This shaft joins the last gear of a robot vacuum's drive to its wheel, at 80 rpm with peaks of 0.6 N m. Positions run along its axis from the wheel-side face of the inner bush, away from the wheel. Two plain bushes of 6.04 mm bore lie at 0 to 5 and 17 to 22 mm. A nylon gear, 4.3 mm wide with a 5.9 mm bore, belongs at 12.5 mm. Between 7.7 and 11.7 mm, another gear's teeth pass 3.7 mm from the axis. The wheel's hub lies from -15 to -0.4 mm and has a hexagon bore of 4.92 mm across flats from -15 to -12 mm, which widens to 5.16 mm at -0.4 mm; a push-on washer for a 5 mm shaft follows it. The room ends at -20 mm. At worst the whole robot, 31 N, stands on one wheel, centred at -10 mm. Floors are wet and gritty. A year takes 120,000.

Steps, a hexagon and a collar on a 40 mm pin would waste bar and time in a lathe. I cold head it from C10C wire, roll a knurl under the gear and plate it with zinc.

The hexagon is 5 mm across flats and presses into the wheel. A round tip of 4.95 mm beyond it takes the washer. At 0.6 N m the hexagon's inner circle sees 16 x 600 / (π x 5³) = 24 MPa. Bending where the hexagon leaves the hub is 31 x 9.6 / 12.3 = 24 MPa. Both are low for this steel.

Journals of 5.96 mm run in the bushes. Between them a collar of 7 mm from 5.2 to 12.5 mm stops the gear on one side and runs against the inner bush on the other, with 0.2 mm of play. It can't be much thicker, because the passing teeth leave 3.7 mm of radius and it takes 3.5.

The part in CadQuery (millimetres):

```python
"""Wheel axle. The knurl rolled under the gear, between 12.5 and 16.8 mm, is not drawn."""

from math import sqrt
import cadquery as cq

OUTPUT_Z = (12.5, 16.8)
AXLE, AXLE_HEX, AXLE_TIP = (-15, 22), 5, -18
AXLE_PROFILE = [(0, -0.4), (2.98, -0.4), (2.98, 5.2), (3.5, 5.2), (3.5, OUTPUT_Z[0]), (2.98, OUTPUT_Z[0]), (2.98, AXLE[1] - 0.5), (2.5, AXLE[1]), (0, AXLE[1])]  # the collar runs against the inner bush


def make_wheel_axle():
    shaft = cq.Workplane("XZ").polyline(AXLE_PROFILE).close().revolve(360, (0, 0), (0, 1))
    hexagon = cq.Workplane("XY").workplane(offset=AXLE[0]).polygon(6, 2 * AXLE_HEX / sqrt(3)).extrude(-0.4 - AXLE[0])
    tip = cq.Workplane("XY").workplane(offset=AXLE_TIP).circle((AXLE_HEX - 0.05) / 2).extrude(AXLE[0] - AXLE_TIP)
    return shaft.union(hexagon).union(tip)


result = make_wheel_axle()
```
